- Covers the body-side half of a prosthetic elbow's upper housing. It carries no working load, only knocks.
- Datum: the elbow axis and the arm's middle plane.
- Fixed plate: top face 44 mm above the axis, with a 50 mm neck rising from it. The neck's centre lies 4 mm behind the elbow axis. Three M2 threads lie 30.5 mm from that centre, at 9°, 90° and 135° from the rear.
- A turning ring, 70 mm across, starts 46.1 mm above the axis. The shell should be flush with it.
- A bearing cheek stands 26 to 31 mm from the middle plane, with a 15 mm radius round the axis. Its neck rises to the plate, from 7 mm before the axis to 15 mm behind it, and has a throat in front, rounded at 3.2 mm, for the shell's crease. A cable passes outside it, out to 34 mm.
- The forearm's ball, 34 mm in radius at the middle plane, ends in a flat 25 mm from the middle plane, inside a pocket of 24.8 mm radius. At the full bend of 130° its front face lies 13.8 mm above its own axis.
- The wearer's body allows 42 mm from the middle plane. The other half meets this one there.
- 50 a year.

The shell has to wrap round a cheek that is already in place, so the housing splits at the middle plane and this half slides on from the side. The seam is 0.3 mm wide. A freeform cover at 50 a year suits powder-printed PA12, lacquered.

Walls are 1.8 mm. A 1.7 mm lip at the top rests on the plate and takes three countersunk M2 screws, whose heads must lie flush because the ring turns 0.4 mm above. The lip's opening is 50.8 mm, clear of the neck.

A printed part needs that 0.4 mm: the lip can come out 0.3 mm high and lacquer adds some 0.05 mm, which leaves 0.05 mm at worst. A 2 mm lip would lie only 0.1 mm under the ring, which might then rub by 0.25 mm. So the lip's top is at 45.7 mm, and the other half needs the same lip.

Over the hinge a round boss, 24 mm in radius, turns in the forearm's pocket with 0.8 mm to spare. It domes out to 37.5 mm, which leaves room for cheek and cable beneath.

The front is cut off along a plane 14.5 mm above the forearm's axis at full bend, so the forearm stops 0.7 mm short of it. Inside the front crease the wall is rounded at 3.6 mm.

The model, in CadQuery:

```python
"""Inner shell."""

import math
import cadquery as cq

ELBOW_MOST = 130
CLEAR = {2: 2.4, 2.5: 2.9, 3: 3.4, 4: 4.5}
BOND = 0.4
NECK_D = 50
ELBOW_OFFSET, BOSS_R, BOSS_IN, SHELL_WALL, SHELL_TOP, SHELL_LIP = 4, 24, 25.6, 1.8, 45.7, 1.7  # the turning ring starts 0.4 above the lip
BOSS = ((BOSS_R, 29), (22.6, 33), (14, 36.4), (0, 37.5))
UPPER = ((12, -35.5, 35.5, -26, 38.5, 2.5), (22, -35.5, 35.5, -28, 39, 2.4), (34, -35.2, 35.2, -30, 39, 2.2), (SHELL_TOP, -35, 35, -31, 39, 2))
CROOK = 14.5  # the shells' front face lies this far above the forearm's axis at full flexion
SHELL_SCREW_R, SHELL_SCREW_ANGLES = 30.5, (9, 90, 135)
CHEEK_T = 5
OUTER_THROAT = (-6.6, 23.3)
OUTER_THROAT_R = 4
BALL_R = 34
BALL_HALF = 33
BALL_N = 2.3
SEAM = 0.3


def section(z, y0, y1, x0, x1, n, mid):
    """The outline across Z at z: y0 to y1 wide at x = mid, x0 to x1 deep; n: 2 an ellipse, 6 nearly square."""
    y, half, edges = (y0 + y1) / 2, (y1 - y0) / 2, []
    for high in (x1 - mid, x0 - mid):
        turns = [k * math.pi / 400 for k in range(401)]
        rise = [abs(math.sin(t)) ** (2 / n) if 0 < k < 400 else 0 for k, t in enumerate(turns)]
        fine = [cq.Vector(mid + high * r, y + half * math.copysign(abs(math.cos(t)) ** (2 / n), math.cos(t)), z) for t, r in zip(turns, rise)]
        run = [0]
        for a, b in zip(fine, fine[1:]):
            run.append(run[-1] + (b - a).Length)
        points = [fine[0]]
        for k in range(1, 12):
            s = run[-1] * k / 12
            i = sum(r <= s for r in run) - 1
            points.append(fine[i] + (fine[i + 1] - fine[i]) * ((s - run[i]) / (run[i + 1] - run[i])))
        points.append(fine[-1])
        ways = [cq.Vector(math.copysign(run[-1] / 12, way * high), 0, 0) for way in (1, -1)]
        edges.append(cq.Edge.makeSpline(points, tangents=ways, parameters=list(range(13)), scale=False))
    return cq.Wire.assembleEdges(edges)


def even(rows, count):
    """Rows at even steps, on curves that pass through the given ones and never overshoot them."""
    steps = [math.hypot(b[0] - a[0], max(abs(v - u) for u, v in zip(a[1:5], b[1:5]))) for a, b in zip(rows, rows[1:])]
    rates = [[(v - u) / h for u, v in zip(a, b)] for a, b, h in zip(rows, rows[1:], steps)]
    slopes = [rates[0], *([2 * p * q / (p + q) if p * q > 0 else 0 for p, q in zip(a, b)] for a, b in zip(rates, rates[1:])), rates[-1]]
    out = []
    for i in range(count):
        s, k = i * sum(steps) / (count - 1), 0
        while k < len(steps) - 1 and s > steps[k]:
            s, k = s - steps[k], k + 1
        t, h = s / steps[k], steps[k]
        out.append([(1 + 2 * t) * (1 - t) ** 2 * a + t * (1 - t) ** 2 * h * p + t * t * (3 - 2 * t) * b + t * t * (t - 1) * h * q
                    for a, b, p, q in zip(rows[k], rows[k + 1], slopes[k], slopes[k + 1])])
    return out


def body(rows, wall=0.0, count=5):
    """A smooth solid along Z through rows (z, y0, y1, x0, x1, n). With wall: the room inside, open at both ends."""
    rows = [(*r, (r[3] + r[4]) / 2) for r in rows]
    if wall:
        near = [(rows[max(k - 1, 0)], rows[min(k + 1, len(rows) - 1)]) for k in range(len(rows))]
        rows = [(r[0], *(r[i] + wall * math.hypot(1, (b[i] - a[i]) / (b[0] - a[0])) * (1 if i % 2 else -1) for i in range(1, 5)), *r[5:])
                for r, (a, b) in zip(rows, near)]
        rows = [(rows[0][0] - 1, *rows[0][1:]), *rows[1:-1], (rows[-1][0] + 1, *rows[-1][1:])]
    return cq.Workplane(obj=cq.Solid.makeLoft([section(*r) for r in even(rows, count)]))


def polar(radius, angle):
    return radius * math.cos(math.radians(angle)), radius * math.sin(math.radians(angle))


SHELL_SCREWS = [polar(SHELL_SCREW_R, angle) for angle in SHELL_SCREW_ANGLES]


def ball(grow, half):
    """The elbow's ball about Y, cut off at each side."""
    def radius(y):
        return (BALL_R + grow) * (1 - abs(y / (BALL_HALF + grow)) ** BALL_N) ** (1 / BALL_N)

    edge = [(radius(half * k / 4), half * k / 4) for k in range(-4, 5)]
    return (
        cq.Workplane("XY")
        .spline(edge)
        .lineTo(0, half)
        .lineTo(0, -half)
        .close()
        .revolve(360, (0, 0, 0), (0, 1, 0))
        .rotate((0, 0, 0), (0, 1, 0), -135)
    )


def boss(wall):
    """The round side boss about Y, or with wall the room in it."""
    crown = [(max(r - wall * math.cos(k * math.pi / 6), 0), y - wall * math.sin(k * math.pi / 6)) for k, (r, y) in enumerate(BOSS)]
    foot = BOSS_IN - 1 - wall
    return (
        cq.Workplane("XY")
        .spline(crown, tangents=[(0, 1), (-1, 0)])
        .lineTo(0, foot)
        .lineTo(crown[0][0], foot)
        .close()
        .revolve(360, (0, 0, 0), (0, 1, 0))
        .rotate((0, 0, 0), (0, 1, 0), -80)
    )


def crook(wall):
    """What the forearm takes from the shells' front at full flexion."""
    return (
        cq.Workplane("XY")
        .box(200, 200, 100 + CROOK + wall, centered=(True, True, False))
        .translate((0, 0, -100))
        .rotate((0, 0, 0), (0, 1, 0), ELBOW_MOST - 90)
    )


# the room inside, up to the lip
rows = ((UPPER[0][0] + SHELL_WALL + 1, *UPPER[0][1:]), *UPPER[1:])
room = (
    body(rows, SHELL_WALL)
    .cut(crook(SHELL_WALL))
    .intersect(cq.Workplane("XY").box(200, 200, SHELL_TOP - SHELL_LIP, centered=(True, True, False)))
    .union(boss(SHELL_WALL))
)

# the crease is rounded inside to suit the cheek's throat
throat_r = OUTER_THROAT_R - BOND
side = 3 * OUTER_THROAT_R
crease = (
    cq.Workplane("XZ", origin=(OUTER_THROAT[0], BOSS_IN - 2, OUTER_THROAT[1]))
    .moveTo(0, -side / 2)
    .lineTo(side, -side / 2)
    .lineTo(side, side / 2)
    .lineTo(0, side / 2)
    .lineTo(0, throat_r)
    .threePointArc((throat_r, 0), (0, -throat_r))
    .close()
    .extrude(-(CHEEK_T + 2 + 2 * BOND))
)

half_space = cq.Workplane("XY").box(200, 200, 200, centered=(True, False, True)).translate((0, SEAM / 2, 0))
shell = (
    body(UPPER)
    .cut(crook(0))
    .intersect(half_space)
    .union(boss(0))
    .cut(room)
    .cut(crease)
    .cut(ball(0.8, BOSS_IN))
    .cut(cq.Workplane("XZ").circle(BOSS_R + 1.5).extrude(-BOSS_IN))
)

# the neck's opening and the countersunk screw holes in the lip
shell = (
    shell.copyWorkplane(cq.Workplane("XY", origin=(ELBOW_OFFSET, 0, SHELL_TOP)))
    .circle((NECK_D + 0.8) / 2)
    .cutBlind(-SHELL_LIP)
    .pushPoints(SHELL_SCREWS)
    .cskHole(CLEAR[2], 2.24 * 2, 90, depth=SHELL_LIP)
)

result = shell
```
